On the end of a glass vacuum tank, one body joins the pump hose, a gauge and a bleed screw. Datum: the outer face and level axis of a sleeve on the tank.

- Sleeve: Rp1/4 thread, 11 mm deep.
- Gauge: upright, facing the front; R1/8 thread 10 mm long, 52 mm case, centre 33 mm above its thread's shoulder. The glass ends 15 mm behind the datum.
- Hose nipple: to the front, M10 x 1, 10 mm long. Hose pushed on with 100 N.
- Bleed screw: points away from the tank. From its 8 mm thick knob: O-ring of 1.5 mm cord on 9.9 mm, at 5 to 7 mm; M10 x 1 to 18; 118 degree shoulder at 22.3, which shuts the air off; 3.9 mm needle to 25. The screw is hollow: air comes in through the knob and out of a cross hole at 19.5. A hand may press the knob sideways with 50 N.
- 95 mm free beyond the datum.
- Air path 4 mm or wider; 80 kPa vacuum; solvent vapour.
- 500 a year; our press moulds hand-sized parts.

The hand on the knob decides the material. It presses 56 mm from the root of the neck's thread, which bears 50 x 56/132 mm³ = 21 MPa. That is too near the yield of plain PP, so the body is PP with 30% glass. Pushing on the hose gives 100 x 23/132 = 17 MPa at the same place.

Four limbs meet at one point, which suits a moulding with side cores. The gauge and nipple holes are then drilled and tapped. The bleed's gland, thread and seat are cut in line, so that the screw's shoulder meets its cone all round. The gland is 12.4 mm across and squeezes the O-ring by 17%.

Taper threads wedge at the sleeve and the gauge, so the gauge can be stopped upright, 1 mm off its shoulder. The neck holds the gauge's case at least 13 mm clear of the glass. The bleed limb is 28 mm long, which puts the knob 3 mm outside the case, where fingers reach it. The neck's bore is over 5 mm throughout.

CAD program (build123d, mm):

```python
"""Valve body. The origin is where its limbs cross, on the sleeve's axis and 24 mm outside its face; x points away from the tank, -y to the front, z up."""

from math import radians, tan
from build123d import *

M8, M10, M12, R1_8, R1_4 = (8, 1.25), (10, 1), (12, 1.5), (9.73, 0.907), (13.16, 1.337)
TAP_DRILL = {M8: 6.8, M10: 9, M12: 10.5, R1_8: 8.8, R1_4: 11.8}
DRILL_ANGLE = 118
EDGE = 0.5
CORE_DRAFT = 0.6
CORE_SLOPE = tan(radians(CORE_DRAFT))
AIR_D = 6
RUN_D, RUN_L = 18, 28
NECK_D, NECK_L, COLLAR_D, COLLAR_L = 12, 23, 16, 4
BRANCH_D, BRANCH_H = 17.6, 20
BOSS_D, BOSS_L = 17, 15
NECK_THREAD, WELL_DEPTH = 10, 5
BLEED_TAP, BLEED_DRILL, PIPE_TAP, PIPE_DRILL = 18.7, 20.5, 11.5, 13.1
GLAND_D, GLAND_L = 12.4, 7.5  # squeezes the bleed screw's O-ring 17% for the first four turns
SEAT_D, SEAT_STOCK = 4, 0.4  # gland, thread and seat are cut in line
SEAT_SLOPE = 2 * tan(radians(DRILL_ANGLE / 2))
SEAT_X = RUN_L - BLEED_DRILL - (TAP_DRILL[M10] - SEAT_D) / SEAT_SLOPE


def revolved(outline):
    """A round feature about z, from an outline of (diameter, z) points."""
    with BuildPart() as feature:
        with BuildSketch(Plane.XZ):
            Polygon((0, outline[0][1]), *[(d / 2, z) for d, z in outline], (0, outline[-1][1]), align=None)
        revolve(axis=Axis.Z)
    return feature.part


def root(size):
    """The diameter of a thread's relief and of its chamfered start."""
    return round(size[0] - 1.4 * size[1], 1)


def point(d, angle=DRILL_ANGLE):
    """The length of a drill's point."""
    return d / 2 / tan(radians(angle / 2))


def drilled(d, depth, angle=DRILL_ANGLE):
    """Outline of a blind hole down from z = 0."""
    return [(d, 0), (d, -depth), (0, -depth - point(d, angle))]


def drafted(d, start, end):
    """Outline of a cored hole that is d across at its mouth, z = end."""
    return [(d - 2 * abs(end - start) * CORE_SLOPE, start), (d, end)]


GAUGE_CORE = drafted(TAP_DRILL[R1_8], -WELL_DEPTH, BRANCH_H)
NIPPLE_CORE = drafted(TAP_DRILL[M10], BOSS_L - PIPE_TAP, BOSS_L)
NECK_CORE = drafted(AIR_D, 0, -NECK_L - NECK_THREAD)
BLEED_CORE = [*drafted(SEAT_D - SEAT_STOCK, 0, SEAT_X), *drafted(TAP_DRILL[M10], RUN_L - BLEED_DRILL, RUN_L - GLAND_L),
              *drafted(GLAND_D - SEAT_STOCK, RUN_L - GLAND_L, RUN_L)]
TAPPINGS = [(Plane.XY.offset(BRANCH_H), R1_8, PIPE_TAP, PIPE_DRILL), (Plane.XZ.offset(BOSS_L), M10, PIPE_TAP, PIPE_DRILL),
            (Plane.YZ.offset(RUN_L), M10, BLEED_TAP, BLEED_DRILL)]


def make_valve_blank():
    """The moulding, before its three holes are tapped."""
    with BuildPart() as valve:
        with Locations(Plane.YZ):
            add(revolved([(root(R1_4), -NECK_L - NECK_THREAD), (R1_4[0], 1 - NECK_L - NECK_THREAD), (R1_4[0], -NECK_L),
                          (COLLAR_D, EDGE - NECK_L), (COLLAR_D, 1 - NECK_L), (NECK_D, COLLAR_L - NECK_L), (NECK_D, -RUN_D / 2 - EDGE),
                          (RUN_D, -RUN_D / 2), (RUN_D, RUN_L)]))
        with BuildSketch():
            Circle(BRANCH_D / 2)
        extrude(amount=BRANCH_H, taper=CORE_DRAFT)
        with BuildSketch(Plane.XZ):
            Circle(BOSS_D / 2)
        extrude(amount=BOSS_L)
        for plane, core in ((Plane.XY, GAUGE_CORE), (Plane.XZ, NIPPLE_CORE), (Plane.YZ, NECK_CORE), (Plane.YZ, BLEED_CORE)):
            with Locations(plane):
                add(revolved(core), mode=Mode.SUBTRACT)
    return valve.part


with BuildPart() as valve:
    add(make_valve_blank())
    for face, size, tap_depth, depth in TAPPINGS:
        with Locations(face):
            add(revolved(drilled(TAP_DRILL[size], depth)), mode=Mode.SUBTRACT)
            Hole(size[0] / 2, tap_depth)
    with Locations(Plane.YZ.offset(RUN_L)):
        add(revolved([(GLAND_D + 2 * EDGE, 0), (GLAND_D, -EDGE), *drilled(GLAND_D, GLAND_L)[1:]]), mode=Mode.SUBTRACT)
        Hole(SEAT_D / 2, RUN_L)

result = valve.part
```
